- Ties together a hopper's front wall where a rail passes through it, and carries parts that must line up with that rail.
- Datum: middle of the rail's top, at the wall's front face.
- Wall: 1.5 mm sheet with a slot 13.6 wide, open at its top, 55 up. Its screw holes lie at (±26, 26) and (±26, 48).
- M3 screws from behind: the lower pair reaches 6.5 past the wall's face, the upper pair, which also holds a gate plate, 7.
- In front, a light barrier 10 thick, on M3 screws at (±13, 26) that reach in by 6. Its front must stay less than 22 from the wall.
- A brush shaft's plastic bush, 10 outside and 6.5 long behind a flange 15 across and 1 thick, pressed in from the front at (0, 62).
- Screw heads pass 2.4 above the rail.
- Load: 0.2 N m of brush torque. 400 a year.

The slot cuts the thin wall open to its top edge, and a shaft's bush needs more than 1.5 mm to sit in. A block across the slot answers both. It is milled from 6061 flat bar, 8 mm thick: the bush's 6.5 mm body sits wholly inside, with its flange on the front face, and the M3 screws find 6 to 7 mm of thread, two diameters. With the barrier in front, the stack is 18 mm deep, inside the 22 mm allowed.

Bush bore and all six threads are made from one side in one holding, so the brush, gate and barrier take their places from each other and not from the bent sheet. The bore is reamed for the press fit.

The block is 62 mm wide, which leaves 5 mm outside the outer screws' centres. It starts 19 mm above the rail, well over the passing heads, and ends 72 mm up, with 5 mm of metal over the bush. Its upper corners slope away where nothing is fastened. It is tumbled and anodised.

CAD program (build123d, mm):

```python
"""Bridge. Spans the rail's slot; carries the brush's front bush, the gate plate and the light barrier.
y is the height over the machine's floor, with the rail's top at y = 186; z = 0 lies on the wall's front face, and z points forward."""

from build123d import *

SIDES = (-1, 1)
UNDER = (Align.CENTER, Align.CENTER, Align.MAX)
GATE_SCREW_Z = 234
BRIDGE_W, BRIDGE_T, BRIDGE_Z, BRIDGE_SCREW_X, BRIDGE_SCREW_Z = 62, 8, 205, 26, 212
BARRIER_SCREW_X, BARRIER_SCREW_Z = 13, 212
BRUSH_Z = 248
BUSH_D = 10


def drill(places, d, depth):
    """Holes into the faces that the places stand on."""
    with Locations(*places):
        Cylinder(d / 2, depth, align=UNDER, mode=Mode.SUBTRACT)


with BuildPart() as bridge:
    with BuildSketch():
        Polygon((-BRIDGE_W / 2, BRIDGE_Z), (BRIDGE_W / 2, BRIDGE_Z), (BRIDGE_W / 2, BRUSH_Z - 10), (10, BRUSH_Z + 10), (-10, BRUSH_Z + 10), (-BRIDGE_W / 2, BRUSH_Z - 10), align=None)
    extrude(amount=BRIDGE_T)
    drill([(0, BRUSH_Z, BRIDGE_T)], BUSH_D, BRIDGE_T)
    drill([(s * x, z, BRIDGE_T) for s in SIDES for x, z in ((BRIDGE_SCREW_X, GATE_SCREW_Z), (BRIDGE_SCREW_X, BRIDGE_SCREW_Z), (BARRIER_SCREW_X, BARRIER_SCREW_Z))], 3, BRIDGE_T)

result = bridge.part
```
